The fingers of a prosthetic hand are swung through 46° by this toothed piece, which turns with a 7.98 mm bronze hub on the knuckle axis, lies under the middle finger's flat core and is bolted to it by a 5 mm pin 15 mm from the axis. An 11-tooth pinion (module 0.8, shift +0.45, 6.4 mm wide) drives it from 25.2 mm away with up to 12.8 N·m; seen from the finger's side and measured clockwise from the pin, the pinion's place on the piece travels from 99° to 146°. A link passes 6.5 mm below the finger's core, two M2 screw ends with 4 mm nuts, 13.2 and 15.6 mm from the axis, reach 1 mm below it and sweep from 109° to 179°, a soft glove lies behind, and the yearly need is 2,000.

The distance asks for a wheel of 2 × 25.2 / 0.8 − 11 = 52 teeth with a shift of -0.45. For 46° of swing only nine are kept.

At full torque a tooth carries 12.8 N·m / 20.8 mm = 615 N. I use nearly all the height above the link, 6 mm, which gives about 340 MPa at a form factor of 0.38. Hence 16MnCr5, hobbed, with a 0.15 mm case on the teeth only, so the bores stay soft and true.

The screw ends would hit the upper face, so an arc groove 8 mm wide and 1.5 mm deep lets them pass with 0.5 mm to spare. Beyond the last tooth the outline runs out in a smooth heel that keeps the glove off the teeth. The pin's hole is 5.02 mm with 1.6 mm of steel round it. A 7 mm hole goes through the web.

CAD program (build123d, mm):

```python
"""Sector. The knuckle axis is z, and the finger's core lies on the upper face, z = 6. In the solid the pin stands 105 degrees anticlockwise
from x; the angles given below for pin, hole, heel and groove are 42.5 degrees less than in the solid."""

import math
from build123d import *

def polar(radius, angle, about=(0, 0)):
    return (about[0] + radius * math.cos(math.radians(angle)), about[1] + radius * math.sin(math.radians(angle)))


SLIP = 0.02
LEAD_IN, HUB_LEAD = 0.3, 0.2
SLOW_MODULE = 0.8
SECTOR_TEETH = 52
SLOW_SHIFT = 0.45
PRESSURE_ANGLE, BACKLASH, TOPPING = 20, 0.06, 0.1  # in modules; pinions under 12 teeth are topped, so that their tips keep a land
KNUCKLE_ANGLE = 134
CRANK = polar(15, 62.5)  # the cross pin, from the knuckle
SECTOR_T, SECTOR_FIRST, SECTOR_PITCHES, SECTOR_HUB_R, SECTOR_WINDOW = 6, -6, 9, 6.3, (12.5, -60, 7)
SECTOR_HEEL = (16.3, -97, 2)  # radius, angle and rounding of the smooth heel that keeps the glove off the teeth
SECTOR_GROOVE = (14.4, -45, 8, 1.5)  # radius, end, width and depth: it clears the two M2 screws and their nuts
CRANK_EYE_R = 4.1
KNUCKLE_HUB_D = 8
PIN_D = 5


def belt(corners):
    """The outline that a belt takes anticlockwise round corners (x, y) and rounds (x, y, radius); a negative radius is hollow."""
    rounds = [(Vector(c[0], c[1]), c[2] if len(c) > 2 else 0) for c in corners]
    runs = []
    for (a, ra), (b, rb) in zip(rounds, rounds[1:] + rounds[:1]):
        way = (b - a).normalized().rotate(Axis.Z, math.degrees(math.asin((ra - rb) / (b - a).length)))
        out = Vector(way.Y, -way.X)
        runs.append((a + out * ra, b + out * rb, way))
    with BuildSketch(mode=Mode.PRIVATE) as outline:
        with BuildLine():
            for (start, end, way), (following, _, _) in zip(runs, runs[1:] + runs[:1]):
                Line(start, end)
                if (following - end).length > 1e-6:
                    TangentArc(end, following, tangent=way)
        make_face()
    return outline.sketch


def tip_radius(module, count, shift):
    return module * (count / 2 + 1 + shift - TOPPING * (count < 12))


def teeth(module, count, shift, ring_bore=None):
    """An involute spur gear with a tooth on +x; with ring_bore, the hollow of a ring gear, with a gap there."""
    pitch_r, pressure = module * count / 2, math.radians(PRESSURE_ANGLE)
    base_r, tip_r, root_r = pitch_r * math.cos(pressure), tip_radius(module, count, shift), pitch_r - module * (1.25 - shift)
    thick = module * (math.pi / 2 + 2 * shift * math.tan(pressure) - BACKLASH)
    if ring_bore:
        tip_r, root_r, thick = tip_r + module / 4, ring_bore / 2, thick + 2 * module * BACKLASH

    def half(radius):
        roll = math.acos(min(base_r / radius, 1))
        return math.degrees(thick / 2 / pitch_r + math.tan(pressure) - pressure - math.tan(roll) + roll)

    foot_r = max(base_r, root_r)
    radii = [foot_r + (tip_r - foot_r) * (k / 4) ** 1.5 for k in range(5)]
    with BuildSketch(mode=Mode.PRIVATE) as gear:
        with BuildLine():
            for angle in (360 * k / count for k in range(count)):
                for side in (-1, 1):
                    Spline(*[polar(r, angle + side * half(r)) for r in radii])
                    if foot_r > root_r:
                        Line(polar(root_r, angle + side * half(foot_r)), polar(foot_r, angle + side * half(foot_r)))
                CenterArc((0, 0), tip_r, angle - half(tip_r), 2 * half(tip_r))
                CenterArc((0, 0), root_r, angle + half(foot_r), 360 / count - 2 * half(foot_r))
        make_face()
    return gear.sketch


def section(outline, bore=0.0, lead=LEAD_IN):
    """The half section to revolve about z: an outline (radius, z) closed by the axis, or by a bore with chamfered mouths."""
    z0, z1, r = outline[0][1], outline[-1][1], bore / 2
    inside = [(r + lead, z1), (r, z1 - lead), (r, z0 + lead), (r + lead, z0)] if bore and lead else [(r, z1), (r, z0)]
    with BuildSketch(Plane.XZ, mode=Mode.PRIVATE) as half:
        Polygon(*outline, *inside, align=None)
    return half.sketch


def led_bore(diameter, length, from_below=False, lead=LEAD_IN):
    """A bore from z = 0 up, with a lead-in on the side where its shaft enters."""
    r = diameter / 2
    with BuildPart(mode=Mode.PRIVATE) as bore:
        revolve(section([(r + lead, 0), (r, lead), (r, length)] if from_below else [(r, 0), (r, length - lead), (r + lead, length)]), Axis.Z)
    return bore.part


SECTOR_PITCH = 360 / SECTOR_TEETH
SECTOR_TURN = KNUCKLE_ANGLE - 180 + SECTOR_PITCH / 2  # the sector's x is the tooth next to the line of centres
SECTOR_EDGES = [(SECTOR_FIRST + k - 0.5) * SECTOR_PITCH for k in (0, SECTOR_PITCHES)]
SECTOR_TIP_R = tip_radius(SLOW_MODULE, SECTOR_TEETH, -SLOW_SHIFT)
SECTOR_PIN, PIN_BORE = tuple(Vector(CRANK).rotate(Axis.Z, -SECTOR_TURN))[:2], PIN_D + SLIP  # the pin's thread passes


def sector_blank(tip_r):
    root_r, (heel_at, heel_angle, heel_r) = SECTOR_TIP_R - 2.25 * SLOW_MODULE, SECTOR_HEEL
    back, front = SECTOR_EDGES
    with BuildSketch(mode=Mode.PRIVATE) as blank:
        add(belt([(0, 0, SECTOR_HUB_R), (*polar(heel_at, heel_angle - SECTOR_TURN), heel_r), polar(heel_at + heel_r, back), polar(2 * tip_r, back),
                  polar(2 * tip_r, front), polar(root_r - 1, front), (*polar(14, front + 48), -4), (*SECTOR_PIN, CRANK_EYE_R)]))
        Circle(tip_r, mode=Mode.INTERSECT)
        with Locations(polar(SECTOR_WINDOW[0], SECTOR_WINDOW[1] - SECTOR_TURN)):
            Circle(SECTOR_WINDOW[2] / 2, mode=Mode.SUBTRACT)
    return blank.sketch


def sector_groove():
    radius, end, wide, _ = SECTOR_GROOVE
    with BuildSketch(mode=Mode.PRIVATE) as groove:
        SlotArc(Edge.make_circle(radius, start_angle=SECTOR_HEEL[1] - 20 - SECTOR_TURN, end_angle=end - SECTOR_TURN), wide)
    return groove.sketch


with BuildPart() as sector:
    with BuildSketch():
        add(teeth(SLOW_MODULE, SECTOR_TEETH, -SLOW_SHIFT))
        add(sector_blank(SECTOR_TIP_R + 1), mode=Mode.INTERSECT)
    extrude(amount=SECTOR_T)
    extrude(Pos(0, 0, SECTOR_T) * sector_groove(), SECTOR_GROOVE[3], (0, 0, -1), mode=Mode.SUBTRACT)
    for place, diameter, lead in (((0, 0), KNUCKLE_HUB_D, LEAD_IN), (SECTOR_PIN, PIN_BORE, HUB_LEAD)):
        with Locations(place):
            add(led_bore(diameter, SECTOR_T, True, lead), mode=Mode.SUBTRACT)

result = sector.part
```
